The lowest tube of a telescopic cable pole needs an end that closes it and stands on the ground or in a holder. The tube is 25 mm outside and 23 mm inside; its mouth opens to 24 mm over the first 1.8 mm. A rubber grip, 28 mm across, begins level with the tube's lower end, which is the datum. The holder's bore is 29.2 mm. When the pole is pushed shut, a piston of 22.6 mm inside the tube must come to rest 10 mm above the datum, and someone may slam it with 200 N while holding only the grip. Air must get in and out as the piston moves, and rain must run out. 400 poles are built a year, with one such end each.

The slam sets the joint. The piston lands on this part, and with the pole held by its grip, all 200 N try to push it out of the tube. A spigot of 22.75 mm reaches 10 mm into the bore, so its top is also the piston's stop. The widened mouth takes about 2 mm of that and the end chamfer 0.5, which leaves 7.4 mm of close fit: 3.14 x 22.75 x 7.4 = 529 mm² of glue at 0.38 MPa, a low stress for an adhesive joint. The 0.25 mm difference in diameter is the glue's room.

Below the tube a 2 mm flange, 28 mm across, continues the grip's outline and covers the ends of both tube and rubber. Its 1.5 mm chamfer finds the holder's bore. A 3 mm hole right through lets air and water pass. With a flat underside, smooth or soft ground shuts that hole, and there is no other way out. So a groove 4 mm wide and 1 mm deep runs right across the underside and through the hole; one pass of a 4 mm cutter after turning makes it. Its two ends open 2 x 4 x 1 = 8 mm², against the hole's 7.1. That cures smooth, hard ground only. Soft ground fills the groove as well, so there the pole must be lifted clear before it is pulled out or pushed shut, and to let rain out.

But for that groove it is a plain round shape, so I turn it from nylon rod in one chucking. Nylon also takes the piston's knock quietly.

The model, in OpenSCAD:

```openscad
// Pole foot; z = 0 is its underside, 2 mm below the tube's lower end.

$fn = 96;

GRIP_D = 28;
FOOT_CHAMFER = 1.5;
TUBES = [[25, 2, 313], [20, 30, 320], [16, 63, 321]];  // diameter, from, to
TUBE_WALL = 1;
GLUE = 0.25;
PISTON_H = 18;

function spigot_r(k) = TUBES[k][0] / 2 - TUBE_WALL - GLUE / 2;

FOOT_TOP = TUBES[1][1] - PISTON_H;
FOOT_VENT = 3;
// across the underside, so that flat ground doesn't shut the vent
FOOT_GROOVE_W = 4;
FOOT_GROOVE_DEEP = 1;

r = GRIP_D / 2;
vent = FOOT_VENT / 2;

module foot() {
    difference() {
        rotate_extrude()
            polygon([
                [vent, 0],
                [r - FOOT_CHAMFER, 0],
                [r, FOOT_CHAMFER],
                [r, TUBES[0][1]],
                [spigot_r(0), TUBES[0][1]],
                [spigot_r(0), FOOT_TOP - 0.5],
                [spigot_r(0) - 0.5, FOOT_TOP],
                [vent, FOOT_TOP]
            ]);
        cube([GRIP_D, FOOT_GROOVE_W, 2 * FOOT_GROOVE_DEEP], center = true);  // half of its height lies below the foot
    }
}

foot();
```
